Air bellows along the back of a glove's finger need a small frame between each pair, to hold their ends and pass their push to the cloth. Their common axis runs 9.5 mm above the cloth, and their end folds stand 17 mm apart. Each neck is 10 mm across, reaches 7.7 mm inward, and has a 10.8 mm bead that begins 2.1 mm from the end fold; a 9.1 mm spigot backs it up to there. The necks arrive already joined, so they must go in from the side. From below, two 2 mm studs come up 5.8 mm either side of the middle, and a hot tool must reach them to form heads of 3.4 x 1 mm. Neighbouring fingers allow 22 mm of width. A frame with a bellows on one side only takes 14 N along the axis. Yearly need: 260,000.

Side entry for the necks and room for a staking tool both point to a frame that is open right through. I make it 17 x 18 x 18 mm with 2 mm walls, injection moulded in ABS, which is stiff enough to snap a neck into. The mould parts across the window, with slides for the seats and stud holes.

Each end wall has a 9.9 mm seat. The neck on its spigot measures about 10.1 mm, so it is gripped. A 9.6 mm throat keeps it there, and a mouth widening to 10.8 mm leads it in. The wall fits the 2.1 mm between fold and bead, so the neck can't slide along.

With 14 N at 9.5 mm height, the frame tips about the flat end of its foot, 6.7 mm from the studs. That pulls 14 x 9.5 / 6.7 = 20 N, or 10 N a stud, about 3 MPa. The holes are 2.15 mm with a lead-in from below.

The model, in build123d:

```python
"""Clip. Origin on the bellows' axis, midway between the end folds; X runs along the axis, Z away from the cloth, which the foot meets at Z = -9.5."""

from build123d import *

BEAD_D = 10.8
SEAT_D, THROAT = 9.9, 9.6  # the seat squeezes the neck's wall by a fifth on its spigot
CLIP_L, CLIP_W, CLIP_TOP, CLIP_FOOT, CLIP_WALL, CLIP_R = 17, 18, 8.5, -9.5, 2, 1.8
STUD_Y = 5.8
STUD_HOLE = 2.15
DRAFT = 1


def turned(outline, axis=Axis.X):
    """A solid of revolution from (along, radius) points."""
    points = [(a, r, 0) if axis == Axis.X else (r, 0, a) for a, r in outline]
    return Solid.revolve(Face(Wire.make_polygon(points)), 360, axis)


def clip_sides(top_l):
    return [(-CLIP_L / 2, CLIP_FOOT), (CLIP_L / 2, CLIP_FOOT), (top_l - CLIP_L / 2, CLIP_TOP), (-CLIP_L / 2, CLIP_TOP)]


def clip_window(top_l):
    with BuildPart() as window:
        with BuildSketch(Plane.XZ) as side:
            Polygon(*clip_sides(top_l), align=None)
            offset(amount=-CLIP_WALL, kind=Kind.INTERSECTION)
            fillet(side.vertices(), CLIP_R / 2)
        extrude(amount=CLIP_W / 2, both=True, taper=-DRAFT / 2)
    return window.part


def clip_frame(top_l):
    with BuildPart() as frame:
        with BuildSketch(Plane.XZ) as side:
            Polygon(*clip_sides(top_l), align=None)
            fillet(side.vertices(), CLIP_R)
        extrude(amount=CLIP_W / 2, both=True, taper=DRAFT * 0.6)
    return frame.part


def keyhole(depth=CLIP_WALL + 0.2):
    """Seat of a bellows' neck in a clip's end wall, with a throat and a lead-in toward one side."""
    with BuildPart() as seat:
        with BuildSketch(Plane.YZ.offset(CLIP_L / 2 - CLIP_WALL - 0.2)):
            Circle(SEAT_D / 2)
            Polygon((0, -THROAT / 2), (SEAT_D / 4, -THROAT / 2), (CLIP_W / 2, -BEAD_D / 2), (CLIP_W / 2, BEAD_D / 2), (SEAT_D / 4, THROAT / 2), (0, THROAT / 2), align=None)
        extrude(amount=depth)
    return seat.part


def stud_holes():
    """Through a clip's foot, with a lead-in from below"""
    radius, top = STUD_HOLE / 2, CLIP_WALL + 0.2
    return [Pos(0, side * STUD_Y, CLIP_FOOT) * turned([(0, 0), (0, radius + 0.15), (0.3, radius), (top, radius), (top, 0)], Axis.Z) for side in (-1, 1)]


top_l = CLIP_L
seats = (-1, 1)

with BuildPart() as part:
    add(clip_frame(top_l))
    add(clip_window(top_l), mode=Mode.SUBTRACT)
    for end in seats:
        add(keyhole(), rotation=(0, 90 - 90 * end, 0) if len(seats) > 1 else (0, 0, 180), mode=Mode.SUBTRACT)
    add(stud_holes(), mode=Mode.SUBTRACT)

result = part.part
```
